A turning cooking pot must slide onto its drive spindle, run true and come off again after months of heat.

Datum: the inside face of the pot's floor; distances run backward along the axis, in mm.
- The floor is 2 mm stainless 430 with a 30 hole. The part is welded to it.
- A bracing cone with a 46.2 bore is welded on at about 18.
- Spindle nose: 21.96 in diameter, from 10 to 46.75. Its key is 6 wide and 16 long, centred at 33, and stands 2.5 proud.
- At 43 the part bears on a mica washer, 46 outside, 22.2 inside and 2 thick. Behind it lies a disc spring, 1.75 thick, which the cap draws flat.
- A cap in the pot, on an M12 bolt into the nose, clamps the part with 4.5 kN. It must not bear on the pot's coating.
- Torque 15 N·m at peak; bending 110 N·m when someone leans on the rim.
- It must be possible to force the pot off the nose from the mouth's side.
- Up to 250 °C. 300 a year.

The hub is turned from stainless 430, the pot's own steel, so the weld joins like metals that expand alike. The bore is masked when the pot is coated.

A 46 mm body holds a reamed 22 mm bore that takes 33 mm of the nose, which is what keeps the pot true under bending. An 84 mm flange, 4 mm thick, spreads the load over the floor's back. In front, a 29.8 mm pilot centres the floor and stands 0.2 mm above it, so the cap clamps metal and not the coat.

The keyway is 2.8 mm deep and open at the rear. At 15 N·m the key's side carries 1,360 N, or about 55 MPa over its 10 mm straight part. The clamp puts about 3.9 MPa on the mica.

The front opening is threaded M16. The cap's M12 bolt passes through it freely; with the cap off, an M16 screw pushes against the nose and draws the pot off. A plain screw would bear only on a ring under 1 mm wide round the nose's M12 hole, and could crush the thread that holds the cap. So the screw's end must be turned down to a pin 9.5 mm in diameter and 25 mm long, which pushes on the bottom of that hole, 21.5 mm deep.

The part in build123d (millimetres):

```python
"""Pot hub. z runs along the axis toward the pot's mouth; the inside face of the pot's floor is at z = -76."""

from build123d import *

Z = Vector(0, 0, 1)


def facing(at, way, x=None):
    """A place whose z points along way."""
    return Location(Plane(at, x_dir=x, z_dir=way))


STOUT = 2
SEAM = 0.5
POT_FLOOR = -76
POT_HOLE = 30
HUB_END, HUB_D, HUB_FLANGE, HUB_KEYWAY_END, JACK = -119, 46, 84, -91, 16  # an M16 screw in the hub's mouth draws the pot off and carries it
NOSE = 22
NOSE_END = -86
KEY_DEPTH = {4: (2.5, 1.8), 5: (3, 2.3), 6: (3.5, 2.8), 8: (4, 3.3)}  # DIN 6885: in the shaft, in the hub
NOSE_KEY = (6, 6, 16)


def block(x, y, z, mode=Mode.ADD):
    """A box between pairs of coordinates."""
    with Locations((sum(x) / 2, sum(y) / 2, sum(z) / 2)):
        Box(x[1] - x[0], y[1] - y[0], z[1] - z[0], mode=mode)


def holes(places, d, depth):
    """Holes along z of each place, depth to either side of it."""
    with Locations(*places):
        Hole(d / 2, depth)


def outline(points):
    with BuildSketch() as sketch:
        Polygon(*points, align=None)
    return sketch.sketch


def turn(points, place=Pos(), mode=Mode.ADD):
    """Revolves a section of (radius, height) points about z of the place."""
    revolve((place * Rot(90, 0, 0) * outline(points)).faces(), Axis(place), mode=mode)


def blind_hole(place, d, depth):
    """A drilled hole that runs down from the place and ends in a point of 118 degrees."""
    turn([(0, 0), (0, -depth - 0.3 * d), (d / 2, -depth), (d / 2, 0)], place, Mode.SUBTRACT)


def keyway(bore, key, z):
    block((0, bore / 2 + KEY_DEPTH[key[0]][1]), (-key[0] / 2, key[0] / 2), z, Mode.SUBTRACT)


POT_BACK = POT_FLOOR - STOUT
HUB_FRONT, HUB_WEB, HUB_PILOT, HUB_DEPTH = POT_FLOOR + 0.2, POT_BACK - 4, POT_HOLE - 0.2, NOSE_END + 1 - HUB_END  # the cap bears on the hub, not on the coat
HUB_OUTSIDE = [(HUB_D / 2 - SEAM, HUB_END), (HUB_D / 2, HUB_END + SEAM), (HUB_D / 2, HUB_WEB), (HUB_FLANGE / 2, HUB_WEB), (HUB_FLANGE / 2, POT_BACK), (HUB_PILOT / 2, POT_BACK), (HUB_PILOT / 2, HUB_FRONT)]
HUB_MOUTH = [(NOSE / 2 + SEAM, HUB_END), (NOSE / 2, HUB_END + SEAM)]

with BuildPart() as hub:
    turn([*HUB_OUTSIDE, (JACK / 2, HUB_FRONT), (JACK / 2, HUB_END + SEAM), *HUB_MOUTH[::-1]])
    blind_hole(facing((0, 0, HUB_END), -Z), NOSE - 0.3, HUB_DEPTH)
    holes([Pos(0, 0, HUB_END)], NOSE, HUB_DEPTH - SEAM)  # reamed
    keyway(NOSE, NOSE_KEY, (HUB_END, HUB_KEYWAY_END))

result = hub.part
```
